On the front edge of a game-style transmitter, each forefinger gets one key. It pushes a side-acting switch that sits behind the housing wall.

With the switch's plunger tip as zero and forward as positive, the curved wall's inner face is about 1.4 mm away at the nearest, and its outer face about 4.1 mm away at the key's middle. The window in the wall is 11.4 mm wide and 5.0 mm high with 1.4 mm corners. Half of it lies in each of two housing shells, which close from above and below. The plunger is 2.6 mm wide and 1.15 mm high, centred in the window, and travels 0.3 mm with its own return. The key must stay in by itself and must not turn. 100,000 a year.

The window is split between two shells, so the key can be laid in place and trapped as they close. Its body is 11 x 4.6 mm at its back, 0.2 mm clear all round, and the oblong shape stops it from turning.

Behind the wall a flange 0.9 mm wider on every side keeps it in. The flange is 1.2 mm thick, about 0.2 mm less than the curved wall leaves at its nearest point, so the wall does not press the key onto its switch.

The front face is 4.7 mm ahead of the plunger tip, so it stands about 0.6 mm out of the wall at the middle. A 0.7 mm radius makes it kind to the finger.

A solid block this size would sink as it cools. Two pockets from the back hollow it out and leave a 1 mm web in the middle, which bears on the 2.6 mm plunger. A 4 mm web would cover the plunger's whole width, but it would be over three times as thick as the 1.2 mm walls, and the front face would still sink over it. This one is 1.1 mm thick where it meets the 1.8 mm front, and the plunger spans it even with the key 0.2 mm off centre. The key is ABS, moulded along its stroke, so body, flange and pockets have no undercuts and need no slides. Straight sides would drag in the mould, so all three narrow by 1° toward the front face. That takes at most 0.06 mm off each side of the body, and its clearance in the window grows from 0.2 mm at the back to 0.25 mm where it comes out.

The model, in build123d:

```python
"""Shoulder key. Forward is +Y and up is +Z; the plunger's tip is at y = 23.5, and the window's middle at x = 0, z = 0."""

from functools import cache
from build123d import *

SHOULDER_KEY = (11, 4.6)
SHOULDER_KEY_Y = (23.5, 24.7, 28.2)
SHOULDER_KEY_WEB = 1  # between the pockets; the plunger spans it
SHOULDER_KEY_DRAFT = 1


def narrowed(sketch, y0, y1, draft):
    """A flat outline carried forward from y0 to y1, narrowing on the way."""
    with BuildPart() as solid:
        with BuildSketch():
            add(sketch)
        extrude(amount=y1 - y0, taper=draft)
    return Pos(0, y0, 0) * Rot(-90, 0, 0) * solid.part


def pocket(x0, x1, y0, y1, half, draft):
    """A hollow that has these sizes at y0 and narrows toward y1."""
    with BuildSketch() as mouth:
        with Locations(((x0 + x1) / 2, 0)):
            Rectangle(x1 - x0, 2 * half)
    return narrowed(mouth.sketch, y0, y1, draft)


def both_sides(shape):
    return [shape, shape.mirror(Plane.YZ)]


def shoulder_key_shape(margin, y0, y1, draft=0):
    with BuildSketch() as outline:
        RectangleRounded(SHOULDER_KEY[0] + 2 * margin, SHOULDER_KEY[1] + 2 * margin, 1.2 + margin)
    return narrowed(outline.sketch, y0, y1, draft)


@cache
def make_shoulder_key():
    inner, flange, face = SHOULDER_KEY_Y
    with BuildPart() as key:
        add(shoulder_key_shape(0, flange, face, SHOULDER_KEY_DRAFT))
        fillet(key.faces().sort_by(Axis.Y)[-1].edges(), 0.7)
        add(shoulder_key_shape(0.9, inner, flange, SHOULDER_KEY_DRAFT))
        add(both_sides(pocket(SHOULDER_KEY_WEB / 2, SHOULDER_KEY[0] / 2 - 1.2, inner, face - 1.8, 1.1, SHOULDER_KEY_DRAFT)), mode=Mode.SUBTRACT)
    return key.part


result = make_shoulder_key()
```
